To limit heel rise, a prosthetic knee throttles hydraulic oil at up to 50 bar through a sharp-edged port 1 mm wide, and a fitter sets the opening by counting turns. The adjuster works in a bore 5 mm wide to a depth of 5.5 mm, tapped M4 × 0.5 from 6 to 9.5 mm, with the port's edge 11.05 mm down; a bush with a 2.8 mm hole fills the first 1.5 mm and stops it two turns open. It should free 0.07 mm² at three quarters of a turn and close fully, without leaking outward; one per knee makes 1,500 a year.

The opening is small, so the needle's slope decides. Three quarters of a turn lifts it 0.375 mm. A flank of 3.5° then opens a gap of 0.023 mm round the 1 mm port, which is 0.07 mm². A 10° flank would open nearly three times as much. The tip stands 1.2 mm in the port when shut, so it still guides the flow two turns, or 1 mm, open.

Shut, the screw's head lies 2.5 mm down, which leaves exactly those two turns before it meets the bush. The head is 4.94 mm across, with a groove for an O-ring that stays in the 5 mm bore throughout. Oil pushes it out with 5 MPa × 19.6 mm² = 98 N, little even for the 1.7 mm of M4 thread that stays engaged two turns open. A 1.5 mm hexagon socket takes a key that passes through the bush.

Stainless steel 303 does not rust at the exposed end. Head, thread and needle are turned from bar together, so they share one axis, and the socket is broached.

The model, in CadQuery:

```python
"""Fine valve screw, which alone throttles the oil past 60 degrees of knee flexion. The top of its head lies on z = 0, 2.5 mm below the bore's mouth when shut, and the needle points down"""

import math
import cadquery as cq

POINT = math.tan(math.radians(31))  # height of a drill's point for each mm of radius
SMALL_GROOVE_W = 1.3
SMALL_GLAND = 0.8
BUSH_SEAT_D = 5
BUSH_L = 1.5
FINE = (1, 3.5, 1.2)  # the port's diameter, the slope of the needle's flank, and how far it stands in its port when shut
VALVE_D = BUSH_SEAT_D
VALVE_THREAD = 4
VALVE_PITCH = 0.5
VALVE_TURNS = 2
VALVE_SHUT = BUSH_L + VALVE_TURNS * VALVE_PITCH  # how deep a shut screw's head lies; fully open, it meets its bush
VALVE_LAND, VALVE_HEAD_H, VALVE_RELIEF, VALVE_THREAD_END = 0.7, 2.6, 1.1, 6.2
NEEDLE_ROOT = 7  # where the needle begins under the head's top
VALVE_KEY, VALVE_KEY_DEPTH, VALVE_PILOT_DEPTH = 1.5, 1.8, 2.2
VALVE_CORE_DEPTH = 10.3


def turned(points):
    """A solid of revolution about z, from (diameter, z) points."""
    return cq.Workplane("XZ").polyline([(d / 2, z) for d, z in points]).close().revolve(360, (0, 0, 0), (0, 1, 0))


def stepped(*steps, mouth=0.0, point=False):
    """A hole down from z = 0 in steps of (diameter, depth), with a chamfer at its mouth and a flat floor or a drill's point."""
    first = steps[0][0]
    points, depth = [(0, 0), (first + 2 * mouth, 0)], mouth
    for d, deep in steps:
        points += [(d, -depth), (d, -deep)]
        depth = deep
    return turned([*dict.fromkeys(points), (0, -depth - point * POINT * steps[-1][0] / 2)])


def hexagon(af):
    return cq.Workplane("XY").polygon(6, af / math.cos(math.radians(30)))


def valve_seat(port):
    """How deep the edge lies on which a needle shuts."""
    return VALVE_CORE_DEPTH + POINT * (VALVE_THREAD - VALVE_PITCH - port) / 2


def sealed_screw_profile(bore, thread_d):
    """A head with an O-ring's groove, and a fine thread."""
    head, root, relief = bore - 0.06, bore - 2 * SMALL_GLAND, thread_d - 1.6 * VALVE_PITCH
    groove, thread = -VALVE_LAND - SMALL_GROOVE_W, -VALVE_HEAD_H - VALVE_RELIEF
    return [(head - 0.2, 0), (head, -0.1), (head, -VALVE_LAND), (root, -VALVE_LAND), (root, groove), (head, groove), (head, -VALVE_HEAD_H), (relief, -VALVE_HEAD_H), (relief, thread),
            (thread_d, thread), (thread_d, -VALVE_THREAD_END)]


def valve_profile(needle):
    """The needle is as thick as its port where it shuts."""
    port, angle, tip = needle
    seat, taper = valve_seat(port) - VALVE_SHUT, 2 * math.tan(math.radians(angle))
    return [*sealed_screw_profile(VALVE_D, VALVE_THREAD), *[(port + taper * (seat - depth), -depth) for depth in (NEEDLE_ROOT, seat + tip)]]


profile = valve_profile(FINE)
key = VALVE_KEY

screw = (
    turned([(0, 0), *profile, (0, profile[-1][1])])
    .cut(stepped((key, VALVE_PILOT_DEPTH), point=True))
    .cut(hexagon(key).extrude(-VALVE_KEY_DEPTH))
)

result = screw
```
